Two outlet valves in each fuel pump end in a blind closure, which has to hold 180 MPa of diesel for the pump's life without a soft seal. The closure goes into a hole threaded M14 × 1.5 and 12 mm deep to a ground floor, with the thread cut from 2.3 mm above that floor to the mouth; a 6.2 mm bore opens in the floor's middle. A valve spring, 5 mm across, stands on the closure through this bore. The yearly need is 200,000.

No soft seal lasts at 180 MPa, so a flat ground nose presses on the ground floor. At 8.5 mm across it covers the 6.2 mm bore and leaves a ring of 27 mm², narrow enough for a high contact pressure. The same face carries the spring. Fuel pushes back with 30.2 mm² × 180 MPa = 5.4 kN.

Behind the nose the shank is 11.6 mm, clear of the thread's crests. The plug's own thread begins 4.6 mm up, well above the end of the tapped part, so the nose is sure to land first. It then runs 7.4 mm to the outer end.

A 6 mm hexagon socket, 5 mm deep, leaves 7 mm of solid steel over the pressure. The plug is cold-headed from 23MnB4 and its thread rolled; it is hardened to class 10.9, ground on the nose and blackened.

The part in FreeCAD (millimetres):

```python
"""Outlet plug."""

import math

import FreeCAD as App
import Part
from FreeCAD import Vector

CLOSURE_M = 14
CLOSURE_L = 12
CLOSURE_NOSE = 8.5
CLOSURE_THREAD_L = 7.4
CLOSURE_KEY = 6
CLOSURE_SOCKET = 5


def turned(profile):
    """Revolves a half section (radius, z) about z."""
    points = [Vector(r, 0, z) for r, z in profile]
    face = Part.Face(Part.makePolygon(points + points[:1]))
    return face.revolve(Vector(0, 0, 0), Vector(0, 0, 1), 360)


def hexagon(across, z0, z1):
    radius = across / 2 / math.cos(math.pi / 6)
    points = [Vector(radius * math.cos(i * math.pi / 3), radius * math.sin(i * math.pi / 3), z0) for i in range(6)]
    return Part.Face(Part.makePolygon(points + points[:1])).extrude(Vector(0, 0, z1 - z0))


CLOSURE_TIP = [(CLOSURE_NOSE / 2, 0), (CLOSURE_M / 2 - 1.2, 1.3), (CLOSURE_M / 2 - 1.2, CLOSURE_L - CLOSURE_THREAD_L - 1.2),
               (CLOSURE_M / 2, CLOSURE_L - CLOSURE_THREAD_L)]
OUTLET_PLUG = [(0, 0), *CLOSURE_TIP, (CLOSURE_M / 2, CLOSURE_L - 0.8), (CLOSURE_M / 2 - 0.8, CLOSURE_L), (0, CLOSURE_L)]

result = turned(OUTLET_PLUG).cut(hexagon(CLOSURE_KEY, CLOSURE_L - CLOSURE_SOCKET, CLOSURE_L))
Part.show(result)
```
